Nine of these stand between the two plates of a suction impeller that turns at up to 20,000 rpm, so we need 540,000 a year.

Datum: the impeller's axis, angles anticlockwise from x, seen from the motor; from there it turns clockwise. The plates are 0.61 mm thick, 7 mm apart and 67 mm across. The front one has an intake 26 mm across. For each blade both plates have the same two slots, 2.5 x 0.81 mm: one centred at radius 15.9 mm, angle 7.3°, its long side turned to 60°; the other at radius 31.3 mm, angle 56.1°, turned to 112°. The blade must lean back from the direction of turning, hold both plates together against the centrifugal pull, and go in by hand. Beyond the plates' outer faces 1.2 mm is free in front and 1.6 mm on the motor's side, for whatever holds the blade and for its running clearance.

The two slots differ by 52° in direction, so the blade has a straight end at each slot, 5 mm long, and an arc of 22 mm radius between them that turns by 52°. Straight ends keep the tangs flat, and flat tangs fit straight slots.

I stamp it from 0.61 mm aluminium 5052-H32. A progressive die cuts the outline, curves it and parts it from its rail, which suits more than half a million a year.

Four tangs, 2.4 mm wide, pass through the plates. Their tips are chamfered by 0.5 mm to find the slots. Staking then spreads each into a head 3.2 mm wide and 0.45 mm high, which leaves 0.75 mm of running clearance in front and 1.1 mm on the motor's side.

The blade weighs about 0.37 g at a mean radius of 23 mm. At 20,000 rpm it pulls with 0.00037 x 2,094² x 0.023 = 37 N. Shared by four tangs of 1.46 mm², that is 6 MPa in shear.

The model, in FreeCAD:

```python
"""Blade, drawn with its four tangs staked over both plates; staked = False gives it as stamped, with longer tangs, chamfered to find their slots.
The origin is the blade's inner end, on the front plate's inner face. In the impeller it lies at radius 14.3 mm, angle 0, with x turned to 60 degrees and z toward the motor."""

import FreeCAD as App
import Part
from FreeCAD import Vector

SHEET = 0.61
BLADE_H = 7
BLADE_END, BLADE_R, BLADE_TURN = 5, 22, 52  # straight ends, and the arc between them
TANG_W, TANG_HEAD, TANG_RISE, TANG_LEAD = 2.4, 3.2, 0.45, 0.5
TANG_L = SHEET + (TANG_RISE * TANG_HEAD + TANG_LEAD ** 2) / TANG_W  # before staking

Z = Vector(0, 0, 1)
BLADE_FAR_END = App.Placement(Vector(BLADE_END, BLADE_R, 0), App.Rotation(Z, BLADE_TURN)) * App.Placement(Vector(0, -BLADE_R, 0), App.Rotation())
staked = True

# the arc
arc = Part.makeCylinder(BLADE_R + SHEET, BLADE_H, Vector(0, 0, 0), Z, BLADE_TURN)
arc = arc.cut(Part.makeCylinder(BLADE_R, BLADE_H))
arc.rotate(Vector(0, 0, 0), Z, -90)
arc.translate(Vector(BLADE_END, BLADE_R, 0))

# a straight end with its two tangs
length = SHEET if staked else TANG_L
tangs = Part.makeBox(TANG_W, SHEET, BLADE_H + 2 * length, Vector((BLADE_END - TANG_W) / 2, -SHEET, -length))
heads = []
if staked:
    for z in (-SHEET - TANG_RISE, BLADE_H + SHEET):
        heads.append(Part.makeBox(TANG_HEAD, SHEET, TANG_RISE, Vector((BLADE_END - TANG_HEAD) / 2, -SHEET, z)))
else:
    tangs = tangs.makeChamfer(TANG_LEAD, [e for e in tangs.Edges if e.Length < TANG_W / 2])
end = Part.makeBox(BLADE_END, SHEET, BLADE_H, Vector(0, -SHEET, 0))
end = end.multiFuse([tangs] + heads).removeSplitter()

blade = arc.multiFuse([end, end.transformed(BLADE_FAR_END.toMatrix())]).removeSplitter()

result = blade
Part.show(result)
```
